One hand tightens this knob to lock a whole gauge stand arm, while the other holds the gauge. Datum: the end of the steel bush that rubs on a washer.

- The bush is 14 mm in diameter and 22 mm long, threaded M8 from the datum end. It has a groove 3 mm wide and 1 mm deep, starting 11 mm up.
- The bush alone must touch the washer.
- Tightening torque is 2 N m as a rule and 4 N m at most, with oily fingers.
- The arm's hub lies 5 mm behind the datum. Leave at least 18 mm between hub and grip for fingers.
- It must withstand oil and coolant and not loosen on its bush.
- Make 4,000 a year.

Oily fingers need shape to push on, so the grip has seven lobes, about 54 mm over their tips. At 4 N m, two opposite sides take 4000/54 = 74 N each.

The knob is bakelite, which stands oil and heat and stays stiff, moulded straight over the bush. The bush's groove fills and stops it from pulling out. Against turning, its wall needs only 0.7 MPa of shear at 4 N m, which shrinkage should hold; this needs a torque test.

The grip starts 17 mm above the datum, 22 mm from the hub, so fingers fit behind it. A boss 22 mm across at its foot reaches down round the bush and stops 1 mm short of the datum, so only steel rubs on the washer. The grip's face is at 28 mm and covers the bush by 6 mm.

The parting line runs round the lobes, with 1 degree of draft to both sides. Rounded edges spare the hand.

The model, in CadQuery:

```python
"""Star knob."""

import cadquery as cq

DRAFT = 1
BUSH_D = 14
BUSH_L = 22
BUSH_GROOVE = (11, 3, 1)
LOBES, LOBE_R, SCALLOP_R, KNOB_ROOT = 7, 3.5, 26, 46
KNOB_BACK, KNOB_PARTING, KNOB_FACE, KNOB_EDGE, KNOB_RING = 17, 18.5, 28, 2.5, 29.5
KNOB_BOSS = 22


def turned(points):
    """An outline of (radius, z), revolved about Z."""
    return cq.Workplane("XZ").polyline(points).close().revolve(360, (0, 0, 0), (0, 1, 0))


def bush_blank():
    start, wide, deep = BUSH_GROOVE
    r = BUSH_D / 2
    return turned([(0, 0), (r, 0), (r, start), (r - deep, start), (r - deep, start + wide), (r, start + wide), (r, BUSH_L), (0, BUSH_L)])


star = (
    cq.Sketch()
    .circle(KNOB_ROOT * 0.7)
    .parray(KNOB_ROOT / 2 + SCALLOP_R, 180 / LOBES, 360, LOBES)
    .circle(SCALLOP_R, mode="s")
    .reset()
    .vertices()
    .fillet(LOBE_R)
)

front = (
    cq.Workplane("XY", origin=(0, 0, KNOB_PARTING))
    .placeSketch(star)
    .extrude(KNOB_FACE - KNOB_PARTING, taper=DRAFT)
    .faces(">Z")
    .edges()
    .fillet(KNOB_EDGE)
)
back = (
    cq.Workplane(cq.Plane(origin=(0, 0, KNOB_PARTING), xDir=(1, 0, 0), normal=(0, 0, -1)))
    .placeSketch(star)
    .extrude(KNOB_PARTING - KNOB_BACK, taper=DRAFT)
    .faces("<Z")
    .edges()
    .fillet(1.2)
)

knob = (
    front.union(back)
    .union(turned([(0, 1), (KNOB_BOSS / 2, 1), (KNOB_BOSS / 2 + 1, KNOB_BACK - 2), (KNOB_BOSS / 2 + 3, KNOB_BACK), (0, KNOB_BACK)]))
    .cut(turned([(KNOB_RING / 2 - 0.3, KNOB_FACE), (KNOB_RING / 2, KNOB_FACE - 0.3), (KNOB_RING / 2 + 0.3, KNOB_FACE)]))
    .cut(bush_blank())
)

result = knob
```
